- Hangs a rock breaker's hammer on its arm; there are two in each machine, 295 apart.
- Sizes are from the hammer's centre plane, alike on both sides.
- Hammer ears: 20 thick, from 105 to 125, bored 50.
- Arm: two bronze bushes, bored 50, from 43 to 98. They turn on the pin and must be greased from the far side, through a G1/4 nipple, into the space between them.
- Near side: one 8 mm strap ties both pins together. It has a 17.5 hole at each, with a cap over it, and needs 0.5 of clearance to the ear.
- The pin goes in from the far side and must not pass through.
- Worst load: 208 kN across the pin, with constant hammering.
- 80 a year.

A head 65 across and 10 thick stops the pin at the far ear. The shank is 49.8 in diameter and ends 0.5 beyond the near ear, so the strap clamps on the pin and leaves the ears free. Overall length is 260.5. The near end is tapped M16, 32 deep.

Each ear carries 104 kN. Taken from mid-ear to mid-bush, a 44.5 mm lever, that bends the pin to about 380 MPa. I use 42CrMo4, quenched and tempered to yield at about 800, turned, then induction hardened and ground where the bushes run.

The grease way starts at a G1/4 thread in the head. It keeps the thread's 11.8 drill size to its full depth, so one drill makes it. A 6 mm cross hole leaves it 35 from the centre plane, between the bushes. The bending is still full there and the hole raises the stress locally, so fatigue at that hole has to be tested.

CAD program (build123d, mm):

```python
"""Hammer pin. The head's outer face is z = 0, and the pin runs along +z to the near side; the hammer's centre plane is z = 135."""

from collections import namedtuple
from math import cos, radians, sin, tan
from build123d import *

LEAD_IN = 1
PITCH = {6: 1, 8: 1.25, 12: 1.75, 16: 2, 20: 2.5, 24: 3}
G14 = (13.16, 1.337)
G38 = (16.66, 1.337)
CHEEK_OUT = 190
HEAD_LUG_Y = 125
LUG_T = 20
BIG_PIN, SMALL_PIN, PIN_PLAY, END_FLOAT = 60, 50, 0.2, 0.5
BUSH_LENGTH = 55
BUSH_FLANGE_T = 4.5
SHIM_T = 2
KEEPER_T = 10
CAP_TAPPED = 32
PIN_HEAD_D, GREASE_WAYS, GREASE_CROSS = 65, {G14: 11.8, G38: 15.5}, 6
WAYS_MEET, WAYS_LAP = 135, 5  # of a grease way that is drilled from both ends
FLAG_SCREWS, FLAG_TAPPED = ((-14, 0), (14, 0)), 16  # a bolted keeper's screws in its pin's end
BOOM_HALF = 105
FORK_T = 20
TOP_LUG_Y, TOP_LUG_T = 58, 15
STICK_HALF = 82
HEEL_T = 12
PIVOT_HALF = 98  # half the length of the bosses that carry the bushes
GUIDE_BOSS_L = 35
Ram = namedtuple("Ram", "bore rod tube head nose closed stroke eye neck collar band")
LIFT = Ram(90, 50, 105, 124, 900, 1200, 600, 60, 105, 60, 420)
LIFT_Y = 70
CELL_W = 180
SIDE_T = 15
EAR_T = 20
PORT_THREAD = 12
FORK_Y = PIVOT_HALF + BUSH_FLANGE_T + SHIM_T + END_FLOAT
LIFT_EYE_OUT = LIFT_Y + LIFT.eye / 2 + 1
HEEL_OUT, TOP_LUG_OUT = STICK_HALF + HEEL_T, TOP_LUG_Y + TOP_LUG_T
SIDE_OUT = CELL_W / 2 + SIDE_T
LOW = (Align.CENTER, Align.CENTER, Align.MIN)


def step(point, heading, ahead, left=0):
    c, s = cos(radians(heading)), sin(radians(heading))
    return (point[0] + ahead * c - left * s, point[1] + ahead * s + left * c)


def turned(*profile, axis=Axis.Z):
    """A round piece from its half section, given as (radius, place along the axis)."""
    with BuildPart() as piece:
        with BuildSketch(Plane.XZ if axis == Axis.Z else Plane.XY):
            Polygon(*(profile if axis == Axis.Z else [(x, r) for r, x in profile]), align=None)
        revolve(axis=axis)
    return piece.part


def rod(diameter, start, end):
    """A cylinder between two points, for holes, ways and spigots."""
    way = Vector(end) - Vector(start)
    return Solid.make_cylinder(diameter / 2, way.length, Plane(origin=start, z_dir=way))


Pin = namedtuple("Pin", "d half side capped grease nipple twin bolted outlet", defaults=(G14, False, False, 0))
LINK_PIN_HALF, BUSH_MIDDLE = FORK_Y + GUIDE_BOSS_L, PIVOT_HALF - BUSH_LENGTH / 2
PINS = {
    "foot": Pin(BIG_PIN, CHEEK_OUT, 1, True, 160, G38),
    "stick": Pin(BIG_PIN, BOOM_HALF + FORK_T, -1, False, 100),
    "lift base": Pin(SMALL_PIN, HEAD_LUG_Y + LUG_T, 1, True, 0, bolted=True),
    "lift rod": Pin(SMALL_PIN, LIFT_EYE_OUT + LUG_T, 1, True, 0),
    "top lug": Pin(SMALL_PIN, TOP_LUG_OUT, -1, False, TOP_LUG_OUT + KEEPER_T, outlet=-50),
    "heel": Pin(SMALL_PIN, HEEL_OUT, -1, False, 0),
    "link": Pin(SMALL_PIN, LINK_PIN_HALF, 1, True, KEEPER_T + LINK_PIN_HALF - BUSH_MIDDLE, twin=True),
    "hammer": Pin(SMALL_PIN, SIDE_OUT + EAR_T, 1, True, 100),
}


def pin_length(size):
    return 2 * size.half + (0 if size.bolted else KEEPER_T) + (END_FLOAT if size.capped else 4)


def way_depth(size):
    return WAYS_MEET if size.twin else size.grease + GREASE_CROSS


def cap_hole_depth(size):
    """In a twin pin the cap screw's hole runs on to meet the grease way, and the screw closes it."""
    return pin_length(size) - WAYS_MEET + WAYS_LAP if size.twin else CAP_TAPPED + 8


def grease_outlets(size):
    return [size.grease, size.grease + 2 * BUSH_MIDDLE] if size.twin else [size.grease] if size.grease else []


size = PINS["hammer"]
head = PIN_HEAD_D

length = pin_length(size)
with BuildPart() as piece:
    Cylinder((size.d - PIN_PLAY) / 2, length, align=LOW)
    if head:
        Cylinder(head / 2, KEEPER_T, align=LOW)
    chamfer(piece.edges().filter_by(GeomType.CIRCLE).sort_by(Axis.Z)[-1], 2 * LEAD_IN)
    chamfer(piece.edges().filter_by(GeomType.CIRCLE).sort_by(Axis.Z)[0], LEAD_IN)
    if size.capped:
        add(rod(16, (0, 0, length), (0, 0, length - CAP_TAPPED)), mode=Mode.SUBTRACT)
        core, floor = (16 - PITCH[16]) / 2, length - cap_hole_depth(size)
        add(turned((0, floor - core * tan(radians(20))), (core, floor), (core, length), (0, length)), mode=Mode.SUBTRACT)
    if size.grease:
        add(rod(size.nipple[0], (0, 0, 0), (0, 0, PORT_THREAD)), mode=Mode.SUBTRACT)
        add(rod(GREASE_WAYS[size.nipple], (0, 0, 0), (0, 0, way_depth(size))), mode=Mode.SUBTRACT)
    for z in grease_outlets(size):
        add(rod(GREASE_CROSS, (0, 0, z), (*step((0, 0), size.outlet, size.d), z)), mode=Mode.SUBTRACT)
    for at in FLAG_SCREWS if size.bolted else ():
        add([rod(12, (*at, 0), (*at, FLAG_TAPPED)), rod(10.2, (*at, 0), (*at, FLAG_TAPPED + 6))], mode=Mode.SUBTRACT)

result = piece.part
```
